- Job: back cover of a lobby robot's 23.8 inch screen.
- Datum: the middle of the screen; y = 0 is the front of the steel bracket that carries it.
- Screen: its mounting block, 300 x 200, has its back at y = -2.5, with M4 threads on 100 x 100. The bracket's screws pass through the cover into it.
- Bezel: 552 x 338, rear rim at y = -32; 0.5 mm seam.
- Cables: power and data through the bracket's 44 mm hole; a 3 mm lead at x = 95, 125 below the middle; a camera plug of 6 x 3 mm through the top at y = -22.
- Two floor sensors inside, at x = ±200, look down through the bottom at y = -18. Their seats take screws at x = ±193 and ±207, 138 below the middle.
- 20 W of heat. 200 a year.

A shallow tray over half a metre wide at 200 a year is vacuum-forming work. I use 2.5 mm ABS, which is also exactly the gap between bracket and screen block. The four VESA screws clamp the cover there, so it needs no fixings of its own.

The rim matches the bezel's 552 x 338 mm and starts at y = -31.5. The back is 480 x 329 mm, so the sides slope strongly and the head looks thin. Top and bottom still lean by about 8 degrees, enough to leave the tool. Edges are rounded to 12 and 7 mm.

Heat leaves through sixteen 56 x 5 mm slots, about 44 cm². Half are high and half low, so air enters below and rises out.

Openings follow the neighbours: 44 mm for the main cables, 10 mm for the sensor lead, 8 mm in the top for the camera plug and two of 14 mm in the bottom for the beams. Four 3.4 mm holes hold the sensor seats.

The part in FreeCAD (millimetres):

```python
"""Head cover."""

import math
import FreeCAD as App
import Part
from FreeCAD import Vector

THIN = 2.5
SEAM = 1
HEAD_W = 552
HEAD_H = 338
HEAD_CORNER = 16
FACE_Y = -48
BEZEL_DEEP = 16
BACK_W, BACK_H = 480, 329  # the head's flat back
LOOK_X = 200
LOOK_HOLE, LOOK_HOLE_Y, LOOK_PORT, LOOK_PORT_D = 14, -18, (95, -125), 10  # holes for the floor sensors' beams and their lead
LOOK_SEAT_FIX = (7, -138)
CLEAR = {3: 3.4, 4: 4.5, 5: 5.5, 6: 6.6, 8: 9}
VESA = 100
HEAD_PORT = 44
CAMERA_PORT = -22
CAMERA_HOLE = 8


def across(y, places):
    """Places (x, z) on the upright plane at y."""
    return [Vector(x, y, z) for x, z in places]


def level(z, places):
    """Places (x, y) on the level plane at z."""
    return [Vector(x, y, z) for x, y in places]


def keep(shape, x=(-400, 400), y=(-400, 400), z=(0, 1600)):
    """Trims the shape to a box between limits."""
    box = Part.makeBox(max(x) - min(x), max(y) - min(y), max(z) - min(z), Vector(min(x), min(y), min(z)))
    return shape.common(box)


def bore(places, d, way):
    """Flat-bottomed holes that go from the places along way."""
    return [Part.makeCylinder(d / 2, way.Length, place, way) for place in places]


def both(*places):
    """Places with their mirror images across the first coordinate."""
    return [(side * p[0], *p[1:]) for p in places for side in (1, -1)]


def grid(w, h, u=0, v=0):
    return [(u + a * w / 2, v + b * h / 2) for a in (1, -1) for b in (1, -1)]


def head_cover_body(inset):
    rim = FACE_Y + BEZEL_DEEP + SEAM / 2
    profiles = []
    for y in (-inset, rim - 12):
        w, h = (back + (front - back) * y / rim - 2 * inset * math.hypot(1, (front - back) / 2 / rim) for back, front in ((BACK_W, HEAD_W), (BACK_H, HEAD_H)))
        corners = across(y, [(-w / 2, -h / 2), (w / 2, -h / 2), (w / 2, h / 2), (-w / 2, h / 2)])
        profiles.append(Part.makePolygon(corners + corners[:1]))
    body = Part.makeLoft(profiles, True)
    body = body.makeFillet(HEAD_CORNER - 4 - inset, [e for e in body.Edges if e.BoundBox.YLength > 1])
    return body.makeFillet(7 - inset, [e for e in body.Edges if abs(e.CenterOfMass.y + inset) < 0.01])


def formed(body, wall, **limits):
    """A cover as it leaves the forming tool, with its rim trimmed."""
    return keep(body(0).cut(body(wall)), **limits)


def slot(x, z, length, width, depth):
    """A slot along x, from the flat back to depth."""
    r = width / 2
    a = length / 2 - r
    p = across(0, [(x - a, z - r), (x + a, z - r), (x + a + r, z), (x + a, z + r), (x - a, z + r), (x - a - r, z)])
    outline = Part.Wire([
        Part.LineSegment(p[0], p[1]).toShape(),
        Part.Arc(p[1], p[2], p[3]).toShape(),
        Part.LineSegment(p[3], p[4]).toShape(),
        Part.Arc(p[4], p[5], p[0]).toShape(),
    ])
    return Part.Face(outline).extrude(Vector(0, -depth, 0))


def head_vents():
    way = Vector(0, -THIN, 0)
    vents = bore(across(0, [(0, 0)]), HEAD_PORT, way)
    vents += bore(across(0, [LOOK_PORT]), LOOK_PORT_D, way)
    vents += [slot(x, z + dz, 56, 5, THIN) for x, z in grid(380, 200) for dz in (-21, -7, 7, 21)]
    return vents


def seat_fixings():
    return both(*[(LOOK_X + x, z) for x, z in both(LOOK_SEAT_FIX)])


cover = formed(head_cover_body, THIN, y=(FACE_Y + BEZEL_DEEP + SEAM / 2, 10), z=(-HEAD_H, HEAD_H))
holes = head_vents()
holes += bore(across(-THIN, grid(VESA, VESA)), CLEAR[4], Vector(0, THIN, 0))
holes += bore(across(-THIN, seat_fixings()), CLEAR[3], Vector(0, THIN, 0))
holes += bore(level(HEAD_H / 2, [(0, CAMERA_PORT)]), CAMERA_HOLE, Vector(0, 0, -10))
holes += bore(level(-HEAD_H / 2, both((LOOK_X, LOOK_HOLE_Y))), LOOK_HOLE, Vector(0, 0, 10))

result = cover.cut(holes)
Part.show(result)
```
